Two hand levers, one for the fertilizer gate and one for the parking brake, must stay wherever the hand leaves them. Each turns on an M10 bolt with a plain shank, which reaches from the washer's side 14 mm into the gate lever's hub and 12 mm into the brake lever's. The rest is thread. Design the hub at the bottom of the lever.

On one side the hub is pressed against a friction washer, up to 50 in outside diameter and 10.5 inside, with a friction coefficient of about 0.35. The gate lever's washer lies on a flat lug that backs all of it. The brake lever's lies on a box tube 40 wide with corners of 6 radius, which backs only a strip 28 wide. On the other side disc springs of 20 outside diameter press with 680 N. The lever must hold 4 N·m.

Between the two faces there are 24 mm. In that length the hub also carries a 12 mm lever rod, standing square to the axis, and a 5 mm crank plate with a 24.2 hole at the spring end. Both are welded on. Outdoors, dusty, often wet. 600 a year.

Holding torque comes from the radius of the rubbing face, because spring force and friction are given. A full 50 mm face has an effective radius of 17.3 mm: 0.35 × 680 × 0.0173 = 4.1 N·m. That is only just enough, and only with a new washer that is backed all over. A plain 24 mm hub would reach only 9 mm and 2.2 N·m. So the hub has a flange of 50 mm on the washer's side.

With a full face, the flange would still miss the 4 N·m. Once the washer has worn in, the effective radius falls to 15 mm, which holds 3.6 N·m. On the brake lever's 28 mm strip it is 15.3 mm when new and 13.4 mm when worn, so 3.6 and then 3.2 N·m. So the flange's face has a recess 34 mm in diameter and 1 mm deep. Between its chamfers, the ring that is left reaches from 35 to 49 mm in diameter. It rubs at 20.7 mm or more on both levers, with the washer new or worn: 0.35 × 680 × 0.0207 = 4.9 N·m. That keeps 4 N·m down to a friction coefficient of 0.29, so it is to be tested wet.

The rest is 24 mm in diameter, to fit the crank plate. Along the 24 mm length, the flange takes 5 and the plate takes the last 5. The 14 mm between them takes the 12 mm rod, with 1 mm on either side.

The bore is 10.2 mm, a running fit on the bolt's plain shank and free over the thread beyond it, and the ends are chamfered 0.5 mm.

It is a simple turned part from S235 bar, which welds well to rod and plate. The finished lever is zinc plated.

The model, in FreeCAD:

```python
"""Friction hub."""

import FreeCAD as App
import Part
from FreeCAD import Vector

LEVER_HUB = 24
LEVER_BORE = 10.2
FRICTION_D = 50
RECESS_D, RECESS_DEPTH = 34, 1  # leaves only the outer ring to rub


def barrel(d, start, end):
    """A round boss, from start to end along z."""
    return Part.makeCylinder(d / 2, end - start, Vector(0, 0, start))


def break_ends(part, size=0.5):
    """Chamfers the round edges of both end faces."""
    circles = [e for e in part.Edges if isinstance(e.Curve, Part.Circle)]
    heights = [e.Curve.Center.z for e in circles]
    ends = (min(heights), max(heights))
    rims = [e for e in circles if any(abs(e.Curve.Center.z - z) < 1e-4 for z in ends)]
    return part.makeChamfer(size, rims)


hub = barrel(FRICTION_D, 0, 5)
hub = hub.fuse(barrel(LEVER_HUB, 5, LEVER_HUB))
hub = hub.cut(barrel(LEVER_BORE, 0, LEVER_HUB))
hub = hub.cut(barrel(RECESS_D, 0, RECESS_DEPTH)).removeSplitter()

# the bore's mouth, in the recess
mouth = [
    e for e in hub.Edges
    if isinstance(e.Curve, Part.Circle)
    and abs(e.Curve.Center.z - RECESS_DEPTH) < 1e-4
    and abs(e.Curve.Radius - LEVER_BORE / 2) < 1e-4
]
hub = hub.makeChamfer(0.5, mouth)
hub = break_ends(hub)

result = hub
Part.show(result)
```
